Dust and vermin must be kept out of a robot's hollow base, which is open at the bottom through a 400 mm hole in the 28 mm steel table that it stands on. Design the closure for this hole. It goes on from below, where the table has eight M6 threads on a 440 mm circle round the hole, and where beams leave a clear square of 590 mm. Eight 9 mm fixture holes, on a 500 mm circle and in line with the threads, also lead through the table into the base. It carries only its own weight, but water that condenses inside the base mustn't collect on it. The hall is dry and dusty, and 300 are needed a year.

With no load but its own weight, a flat disc is enough. Laser-cutting from 3 mm DC01 needs no tool, and paint protects it from condensation.

The diameter is 530 mm. For the large hole and the screws 470 mm would do, but the eight fixture holes would then lie outside the disc, their far edges 19.5 mm beyond its rim, and dust and vermin could get in through them. At 530 mm it covers them by 10.5 mm and still clears the beams by 30 mm. The eight screw holes are 6.6 mm, ordinary clearance for M6, so the plate can be offered up overhead without fuss.

A 6 mm hole in the middle lets water drip out. There is another under the middle of each fixture hole, or water would stand in them. These holes are small enough to keep vermin out, and little dust rises through them. The disc has no flange or bead: the screws hold it against the flat table every 170 mm or so. If the sheet is bowed, its hollow side goes up, so that the middle hole lies lowest.

CAD program (CadQuery, mm):

```python
"""Floor plate."""

import cadquery as cq

CLEARANCE = {3: 3.4, 4: 4.5, 5: 5.5, 6: 6.6, 8: 9, 10: 11, 12: 13.5, 16: 17.5, 24: 26}

FLOOR_PLATE, FLOOR_WEEP = 530, 6  # it shuts the table's 400 mm hole, and the fixture holes round it, from below
FLOOR_BOLT, FLOOR_GRIP = 6, 3

result = (
    cq.Workplane("XY")
    .circle(FLOOR_PLATE / 2)
    .extrude(FLOOR_GRIP)
    .faces(">Z")
    .workplane(origin=(0, 0, FLOOR_GRIP))
    .tag("top")
    .polarArray(440 / 2, 180 / 8, 360, 8)
    .hole(CLEARANCE[FLOOR_BOLT])
    # in the middle, and under each fixture hole
    .workplaneFromTagged("top")
    .hole(FLOOR_WEEP)
    .workplaneFromTagged("top")
    .polarArray(500 / 2, 180 / 8, 360, 8)
    .hole(FLOOR_WEEP)
)
```
